The boards and speed controllers of a school's underwater vehicle, which has few grams to spare, sit on this part inside the dry hull and must lift straight out together; 150 are needed a year. From the room's centre, its walls form an octagon of 162 x 130 mm with corners at x + y = 123 mm, and M3 threads lie at (±51, ±60). Two boards with holes on 58 x 49 mm are centred at (0, -33) and (-12.5, 33), and four warm speed controllers of 32 x 17 mm at (±62.5, ±27.5). A battery of 290 g is held down from above through a 50 x 36 mm foam pad at the centre, cables rise at both ends within 13 mm of the centreline from x = ±51 outward, and a 6.5 mm motor lead enters at the middle of each corner and hangs up to 15 mm from the wall.

Flat aluminium, 1.9 mm thick, carries the boards and spreads the controllers' heat. It is laser-cut from 5052 sheet and tumbled, with no bends.

The outline is 152 x 127 mm, a little inside the walls. To lift straight past the motor leads, it has a notch 18 mm wide at each corner, reaching 17 mm in from the wall. A notch 30 mm wide at each end, starting at x = 48, passes the other cables. Nylon edging 0.8 mm thick is glued into all six notches, so that no lead chafes on the metal.

Eight 4.2 mm holes take pressed standoffs for the boards. Slots on both sides of each controller let a cable tie pull it flat onto the metal. Under each board a window of 48 x 34 mm is cut out. The two save about 16 g and leave a strip 40 mm wide down the middle for the battery's pad.

The part in CadQuery (millimetres):

```python
"""Tray. Carries the boards and spreads the speed controllers' heat. Cables rise through its end notches, and its corner notches pass the motor leads"""

import math
import cadquery as cq

OUTLINE = (97, 81, 146)
HALF_L, HALF_W = OUTLINE[:2]
WALL = 16
CLEAR3 = 3.4
SHEET_T = 1.9
TRAY, TRAY_R, TRAY_NOTCH_X, TRAY_NOTCH_W, TRAY_NOTCH_R, TRAY_SCREW_XY = (76, 63.5, 121), 9, 48, 30, 4, (51, 60)
CORNER_NOTCH_W, CORNER_NOTCH_D, CORNER_NOTCH_R = 18, 17, 8  # under each gland, measured from the wall: the tray lifts straight past the motor leads
TRAY_WINDOW, TRAY_WINDOW_Y = (48, 34, 5), 37  # one under each board
STANDOFF_D = 4.2
BOARD_HOLES = (58, 49)
BOARD_XY = (0, -33)
COMPUTER_XY = (-12.5, 33)
ESC_SIZE = (17, 32, 5)
ESC_XY = (62.5, 27.5)
TIE_X = 55.5
TIE_T = 1
TIE_SLOT = (2, 4)
BOTH = (1, -1)
QUARTERS = [(1, 1), (-1, 1), (-1, -1), (1, -1)]
TRAY_SCREWS = [(a * TRAY_SCREW_XY[0], b * TRAY_SCREW_XY[1]) for a, b in QUARTERS]
STANDOFFS = [(x + a * BOARD_HOLES[0] / 2, y + b * BOARD_HOLES[1] / 2) for x, y in (BOARD_XY, COMPUTER_XY) for a, b in QUARTERS]
TIE_SLOTS = [(a * TIE_X, b * ESC_XY[1] + s * (ESC_SIZE[0] + TIE_T) / 2) for a, b in QUARTERS for s in BOTH]
ENDS = [cq.Location((0, 0, 0), (0, 0, 1), angle) for angle in (0, 180)]
FACET_X, FACET_Y = (OUTLINE[2] + HALF_L - HALF_W) / 2, (OUTLINE[2] - HALF_L + HALF_W) / 2
CORNER_NOTCHES = [
    cq.Location((a * FACET_X, b * FACET_Y, 0), (0, 0, 1), math.degrees(math.atan2(b, a)))
    * cq.Location((-WALL - CORNER_NOTCH_D, 0, 0))
    for a, b in QUARTERS
]
END_NOTCHES = [end * cq.Location((TRAY_NOTCH_X, 0, 0)) for end in ENDS]


def octagon(size):
    """The corners of an octagon, anticlockwise."""
    x, y, s = size
    return [(x, s - x), (s - y, y), (y - s, y), (-x, s - x), (-x, x - s), (y - s, -y), (s - y, -y), (x, x - s)]


tray = cq.Workplane("XY").polyline(octagon(TRAY)).close().extrude(SHEET_T).edges("|Z").fillet(TRAY_R)

for places, width, radius in ((END_NOTCHES, TRAY_NOTCH_W, TRAY_NOTCH_R), (CORNER_NOTCHES, CORNER_NOTCH_W, CORNER_NOTCH_R)):
    notch = (
        cq.Workplane("XY")
        .box(TRAY[0], width, SHEET_T, centered=(False, True, False))
        .edges("|Z")
        .fillet(radius)
    )
    for place in places:
        tray = tray.cut(cq.Workplane(obj=notch.val().moved(place)))

tray = (
    tray.edges("|Z")
    .filter(lambda e: abs(e.Center().x) > TRAY[0] - 1 and abs(e.Center().y) < TRAY_NOTCH_W)
    .fillet(3)
)
for place in CORNER_NOTCHES:
    mouth = []
    for side in BOTH:
        point = (place * cq.Location((CORNER_NOTCH_D, side * CORNER_NOTCH_W / 2, SHEET_T / 2))).toTuple()[0]
        mouth.append(tray.edges("|Z").edges(cq.selectors.NearestToPointSelector(point)).val())
    tray = tray.newObject(mouth).fillet(2)

windows = (
    cq.Workplane("XY")
    .pushPoints([(BOARD_XY[0], -TRAY_WINDOW_Y), (COMPUTER_XY[0], TRAY_WINDOW_Y)])
    .rect(*TRAY_WINDOW[:2])
    .extrude(SHEET_T)
    .edges("|Z")
    .fillet(TRAY_WINDOW[2])
)
screws = cq.Workplane("XY").pushPoints(TRAY_SCREWS).circle(CLEAR3 / 2).extrude(SHEET_T)
standoffs = cq.Workplane("XY").pushPoints(STANDOFFS).circle(STANDOFF_D / 2).extrude(SHEET_T)
ties = cq.Workplane("XY").pushPoints(TIE_SLOTS).slot2D(TIE_SLOT[1] + 1, TIE_SLOT[0]).extrude(SHEET_T)

result = tray.cut(windows).cut(screws).cut(standoffs).cut(ties)
```
